This is the turning half of a helicopter's swashplate, 200 a year. Measured from its centre on the 15 mm mast, it holds the outer race of a spherical bearing, 30 mm in diameter and 10 mm high, centred at height 0; the bearing's ball is 25 mm in diameter. Below, it carries the inner ring of a 30 × 42 × 7 mm ball bearing between heights −15 and −8, kept by a DIN 471 circlip for 30 mm. Four link balls, 8 mm wide and held by M3 screws, stand at a radius of 32 mm, 90° apart, at height 0. Two carry up to 30 N each from the blades. The ring tilts 9° each way at 1,300 rpm and must not touch the mast.

Both bearings must share one axis, so the ring is turned, and only the lugs are milled. The spherical race is pressed in from above onto a shoulder at −5 mm. The lower spigot has a shoulder at −8 mm and a groove, 28.6 mm in diameter and 1.6 mm wide, under the ball bearing. It is 29.96 mm in diameter, 0.04 mm under the bearing's bore, so the inner ring slides on and is set with retaining compound; the circlip alone would let it creep.

The inner bore is 25.5 mm. The ball passes it, and at 9° of tilt the mast still clears its lower edge at −19 mm by about 2 mm.

Four lugs, 8 mm wide and 7 mm high, end at 28 mm, half a ball's width short of the 32 mm radius. Each has 7 mm of M3 thread; the core hole stops well outside the race's seat. The metal between the lugs is cut back to a 23.5 mm radius to save spinning mass.

I use 7075 aluminium for strong small threads and a firm press fit, anodised with the seats masked.

The part in FreeCAD (millimetres):

```python
"""Swash rotating ring."""

import math
import FreeCAD as App
import Part
from FreeCAD import Vector

PITCH_R = 32
SWASH_FOOT = -15
SWASH_BALL = (25, 16, 30, 10)
SWASH_LUG = 3.5
CIRCLIP = (28.6, 1.5)
BALL_W = 8
CLUTCH = (14, 20, 26)
PITCH = {3: 0.5, 4: 0.7, 5: 0.8, 6: 1}
BEARINGS = {"6902": (15, 19.2, 28, 7), "6900": (10, 13.8, 22, 6), "6800": (10, 12.9, 19, 5), "6806": (30, 34, 42, 7), "625": (5, 8.5, 16, 5),
            "626": (6, 10.5, 19, 6), "MR126": (6, 7.7, 12, 4), "688": (8, 10.6, 16, 5), "F696": (6, 8.9, 15, 5)}  # bore, over the inner ring, outside, width
SEATS = {size: round(row[2] - (0.02 if row[2] > 24 else 0.01), 2) for size, row in BEARINGS.items()} | {"GE15FW": SWASH_BALL[2] - 0.02, "HFL1426": CLUTCH[1] - 0.03}  # N7, R6 for the drawn cup; with retaining compound
Z = Vector(0, 0, 1)


def polar(r, angle, z=0):
    return Vector(r * math.cos(math.radians(angle)), r * math.sin(math.radians(angle)), z)


def half_section(*corners):
    """The face of a turned piece through (radius, z) or (radius, z, chamfer)."""
    points = []
    for before, here, after in zip((corners[-1], *corners), corners, (*corners[1:], corners[0])):
        p = Vector(here[0], 0, here[1])
        if len(here) == 3:
            for q in (before, after):
                way = Vector(q[0], 0, q[1]) - p
                way.normalize()
                points.append(p + way * here[2])
        else:
            points.append(p)
    return Part.Face(Part.makePolygon(points + [points[0]]))


def drill(d, depth, way, mouth):
    return Part.makeCylinder(d / 2, depth, mouth, way)


def tap(d, depth, way, mouth):
    """Blind threads, with the core hole running on."""
    return drill(d, depth, way, mouth).fuse(drill(d - PITCH[d], depth + 2 * PITCH[d], way, mouth))


def rotating_ring_blank():
    """The ball's race is pressed in from above; the spigot holds the 6806's inner ring between a shoulder and a circlip."""
    bore, _, _, width = BEARINGS["6806"]
    race, top, spigot, foot, flange = SEATS["GE15FW"] / 2, SWASH_BALL[3] / 2, bore / 2 - 0.02, SWASH_FOOT - 4, PITCH_R - BALL_W / 2 + 1
    groove = [(spigot, SWASH_FOOT - CIRCLIP[1] - 0.1), (CIRCLIP[0] / 2, SWASH_FOOT - CIRCLIP[1] - 0.1), (CIRCLIP[0] / 2, SWASH_FOOT), (spigot, SWASH_FOOT)]
    section = half_section((12.75, foot), (spigot, foot, 0.5), *groove, (spigot, SWASH_FOOT + width), (16.8, SWASH_FOOT + width), (16.8, -SWASH_LUG - 2), (19, -SWASH_LUG - 2), (19, -SWASH_LUG), (flange, -SWASH_LUG),
                           (flange, SWASH_LUG), (19, SWASH_LUG), (19, top, 0.5), (race, top, 0.3), (race, -top), (12.75, -top))
    return section.revolve(Vector(0, 0, 0), Z, 360)


def outline(r, tip, half, corner, fillet):
    """A disc with four lugs, rounded at their tips and filleted into the disc."""
    y = half + fillet
    x = math.sqrt((r + fillet) ** 2 - y ** 2)  # the fillet's centre
    k = r / (r + fillet)
    way = Vector(-x / (r + fillet), -y / (r + fillet) - 1, 0)
    way.normalize()
    mx, my = x + fillet * way.x, y + fillet * way.y
    c = corner * math.sqrt(0.5)
    cx, cy = tip - corner, half - corner
    edges = []
    for angle in range(0, 360, 90):
        turn = App.Rotation(Z, angle)

        def p(u, v):
            return turn.multVec(Vector(u, v, -20))

        edges += [
            Part.Arc(p(x * k, -y * k), p(mx, -my), p(x, -half)).toShape(),
            Part.LineSegment(p(x, -half), p(cx, -half)).toShape(),
            Part.Arc(p(cx, -half), p(cx + c, -cy - c), p(tip, -cy)).toShape(),
            Part.LineSegment(p(tip, -cy), p(tip, cy)).toShape(),
            Part.Arc(p(tip, cy), p(cx + c, cy + c), p(cx, half)).toShape(),
            Part.LineSegment(p(cx, half), p(x, half)).toShape(),
            Part.Arc(p(x, half), p(mx, my), p(x * k, y * k)).toShape(),
            Part.Arc(p(x * k, y * k), p(r * math.sqrt(0.5), r * math.sqrt(0.5)), p(y * k, x * k)).toShape(),
        ]
    return Part.Face(Part.Wire(edges))


blank, tip = rotating_ring_blank(), PITCH_R - BALL_W / 2
part = outline(23.5, tip, 4, 1, 2.5).extrude(Vector(0, 0, 40)).common(blank)
for angle in range(0, 360, 90):
    part = part.cut(tap(3, 7, polar(-1, angle), polar(tip, angle)))

result = part.removeSplitter()
Part.show(result)
```
